Six upright steel ribs hold a robot's cloth skirt in shape. We need the lowest ring that ties them together and keeps the cloth round between them.

The ribs are 5 mm rods, evenly spaced, with their axes 246 mm from the robot's vertical axis. At the ring's height they stand vertical. The cloth hangs there at a radius of about 256 mm and must slide over the ring without catching.

A visitor's shin may press inward with 30 N halfway between two ribs, and the ring must spring back. It stays indoors and is touched only when the skirt is changed. One per robot, 40 robots a year.

The ring lies outside the ribs, so the cloth meets a smooth curve and not six uprights. I roll it from 5 mm mild steel rod, the ribs' own stock, and weld it to them.

Its axis has a radius of 251 mm: the ribs' 246 mm plus one rod diameter, less a trace for the weld. The outside is then at 253.5 mm, about 3 mm within the cloth.

Between two ribs the rod spans 251 mm. Taken as a simple beam under 30 N, it bends with 30 x 251/4 = 1,880 N mm. A 5 mm rod has a section modulus of 12.3 mm³, so the stress is 153 MPa, below the steel's 235 MPa.

The part in build123d (millimetres):

```python
"""Lower hoop, drawn about z = 0. On the robot its middle is 285 above the floor, from which the heights below are measured."""

from build123d import *

SHEET_T = 2  # steel sheet that holds the ribs' upper ends
BASE_TOP = 185
WAIST_Z = 724
ROD = 5
WELD_SINK = 0.03
RIB_LINE = [(246, BASE_TOP + 0.5), (246, 296), (188, 535), (131, 678), (96, 712), (96, WAIST_Z + SHEET_T - 0.5)]  # radius, height
HOOP_AT = [(0, 0.9), (1, 0.95), (2, 0.93)]  # which stretch of the rib, and how far along it


def hoop_place(k):
    """Radius and height of a hoop that lies against the outside of the ribs."""
    stretch, share = HOOP_AT[k]
    a, b = Vector(RIB_LINE[stretch]), Vector(RIB_LINE[stretch + 1])
    way = (b - a).normalized()
    place = a + (b - a) * share + Vector(way.Y, -way.X) * (ROD - WELD_SINK)
    return place.X, place.Y


k = 0

with BuildPart() as rod:
    Torus(hoop_place(k)[0], ROD / 2)

result = rod.part
```
